- Carries torque across a pool cleaner, from one driven gear to a gear at each side.
- Datum: the middle of the cleaner.
- Three acetal gears are pushed on from the ends and must turn with the shaft. Their hubs are 10.7 mm across at the thin end and can be opened to a 7.8 mm circle.
- The outer gears' toothed faces lie 99.3 mm each side of the datum. Each has a recess 3 mm deep for an end stop, which must leave 0.3 mm of play.
- The hubs run in bearings about 88 mm each side of the datum.
- Torque: 0.20 N m stalled, entering 32 mm from the middle at 12 mm radius.
- Chlorinated or salted water.
- 100,000 a year.

Three gears have to be driven without keys or pins, so I take drawn hexagon bar, 6 mm across flats. Its corners measure 6.9 mm and fit inside the 7.8 mm circle. The profile comes with the bar, which is sawn to length.

Strength is no issue: 0.20 N m gives about 5 MPa in torsion. Stiffness matters more. The driving teeth push with 0.20 / 0.012 = 17 N, and over 177 mm between bearings the bar bows by less than 0.15 mm, which gears of this size accept.

The length is 193.2 mm. Each end then stands 0.3 mm above the floor of the gear's recess, so a washer tightened on the end bears on steel and leaves the gears their play. Both ends are tapped M3, 9 mm deep, and chamfered so that the gears slide on. The material is 316 stainless for pool water.

The part in CadQuery (millimetres):

```python
"""Cross shaft."""

import math

import cadquery as cq

END_PLAY = 0.3
GEAR_W = 6
BEARING_X = 93
OUTER_GEAR_X = BEARING_X + END_PLAY
SHAFT_AF = 6
SHAFT_RECESS = 3
SHAFT_END_D = 5.6


def turned(outline):
    """A body of revolution about z from points (radius, z)."""
    return cq.Workplane("XZ").polyline(outline).close().revolve(360, (0, 0, 0), (0, 1, 0))


STACK_X = OUTER_GEAR_X + GEAR_W - SHAFT_RECESS + END_PLAY  # the end screws' washers bear on the steel and leave the gears their play
SHAFT_L = 2 * STACK_X

r, half = SHAFT_END_D / 2, SHAFT_L / 2
shaft = (
    cq.Workplane("XY")
    .polygon(6, SHAFT_AF / math.cos(math.pi / 6))
    .extrude(half, both=True)
    .intersect(turned([(0, -half), (r, -half), (r + 1, 1 - half), (r + 1, half - 1), (r, half), (0, half)]))  # chamfers
)

# tapped M3
tapped = turned([(r, half - deep) for r, deep in ((0, 0), (1.5, 0), (1.5, 9), (1.25, 9), (1.25, 11.5), (0, 12.2))])
shaft = shaft.cut(tapped).cut(tapped.mirror("XY"))

result = shaft
```
